We need the straight member that carries one rotor of a spraying drone. Measure everything from its inner end.

The inner end is bonded into a socket of 32.1 mm bore, 40 mm deep, and crossed by a 6 mm bolt at 22 mm. The outer end is bonded into the motor mount's sleeve, of 32.3 mm bore, which begins at 370 mm and has a stop at 429 mm. M3 bolts cross it at 378 and 396 mm. All three bolts lie level when the rotor stands upright, and they set that angle.

The rotor's axis is at 456 mm, and its thrust is 95 N upward. The cable harness runs inside, and a cable guide at the inner end reaches 15 mm from the axis. Mass counts, since the machine is short of lift. Outdoors, in chemical mist; 360 a year.

Bores at both ends set the outside at 32 mm, and the cable guide needs more than 30 mm inside. That leaves a wall under 1 mm, so I take 0.8 mm and a strong alloy, 7075-T6, anodised.

Bending is worst at the socket's mouth: 95 N × 416 mm = 39.5 N m. The section modulus is 597 mm³, so the stress is 66 MPa, against a yield near 500 MPa. The rotor end rises about 3.4 mm at full thrust. The tube weighs about 94 g.

It is stock tube, sawn to 429 mm so that it meets the stop. The cross holes are 6.1 mm at the root and 3.2 mm at the mount. They run level, so they pass through the neutral axis, where thrust bends the wall least. They are drilled in one jig, because any twist between them would tilt the rotor.

CAD program (OpenSCAD, mm):

```openscad
// Arm tube.

$fn = 96;

ARM_LENGTH = 490;  // to the rotor axis from the arm's folding pivot, which lies 34 mm inboard of the tube's inner end
TUBE_D = 32;
TUBE_WALL = 0.8;
SOCKET_SEAT = 34;
CROSS_BOLT_X = 56;
CROSS_HOLE = 6.1;
POD_IN = -52;
COLLAR_L = 34;
COLLAR_HOLE = 3.2;
COLLAR_X = POD_IN - COLLAR_L / 2;
COLLAR_BOLTS = [COLLAR_X - 9, COLLAR_X + 9];
TUBE_END = -27;  // the tube runs on into the mount, to a second wall
TUBE_L = ARM_LENGTH + TUBE_END - SOCKET_SEAT;
TUBE_HOLES = [
    [CROSS_BOLT_X - SOCKET_SEAT, CROSS_HOLE],
    for (x = COLLAR_BOLTS) [ARM_LENGTH + x - SOCKET_SEAT, COLLAR_HOLE]
];
eps = 1;

module arm_tube(length, wall, holes) {
    difference() {
        rotate([90, 0, 90])
            linear_extrude(height = length)
                difference() {
                    circle(d = TUBE_D);
                    circle(r = TUBE_D / 2 - wall);
                }
        for (hole = holes)
            translate([hole[0], 0, 0])
                rotate([90, 0, 0])
                    cylinder(d = hole[1], h = TUBE_D + 2 * eps, center = true);
    }
}

arm_tube(TUBE_L, TUBE_WALL, TUBE_HOLES);
```
